The turning front of our rope climber needs a marking that shows rope size and greatest load. It goes on a flat stainless disc. The flat is 89.4 mm across, and in its middle is a 20 mm dish with a screw head that must stay reachable with a key.

The disc turns at about 70 rpm either way and can stop at any angle. Wet rope, gloves and rain touch it, at -10 to 45 °C. A neighbouring rim is flush with the disc, so nothing thick should stand up there. 200 a year, and the text may change between batches.

A printed film fits best: the text can change with each batch without touching the metal part. PET holds its size in the wet and in this range of temperature, and an adhesive back needs no holes.

The shape is a plain ring, 82 mm outside and 47 mm inside, cut from sheet. That gives a band 17.5 mm wide for text that runs round, so no stopping angle is the wrong one.

The outer edge stays 3.7 mm inside the edge of the flat, where gloves and rope are less likely to lift it. The bore clears the 20 mm dish by 13.5 mm all round, so a key reaches the screw and the label stays on when the screw comes out. It is 0.3 mm thick and hardly stands above the rim.

The model, in build123d:

```python
"""Label."""

from functools import cache
from build123d import *

LABEL_D, LABEL_BORE, LABEL_T = 82, 47, 0.3


def half_section(*corners):
    """(radius, z) round a turned piece, from corners (diameter, z) or (diameter, z, chamfer)."""
    points, out = [Vector(c[0] / 2, c[1]) for c in corners], []
    for k, corner in enumerate(corners):
        near = (points[k - 1], points[(k + 1) % len(points)])
        out += [points[k] + (p - points[k]).normalized() * corner[2] for p in near] if len(corner) > 2 else [points[k]]
    return [(round(p.X, 4), round(p.Y, 4)) for p in out]


def spun(section):
    with BuildSketch(Plane.XZ) as sketch:
        Polygon(*section, align=None)
    return sketch.sketch


def turned(section):
    with BuildPart() as piece:
        revolve(spun(section), Axis.Z)
    return piece.part


def tube(bore, outside, length, edge=0):
    ends = (edge,) if edge else ()
    return half_section((bore, 0, *ends), (outside, 0, *ends), (outside, length, *ends), (bore, length, *ends))


@cache
def make_label():
    return turned(tube(LABEL_BORE, LABEL_D, LABEL_T))


result = make_label()
```
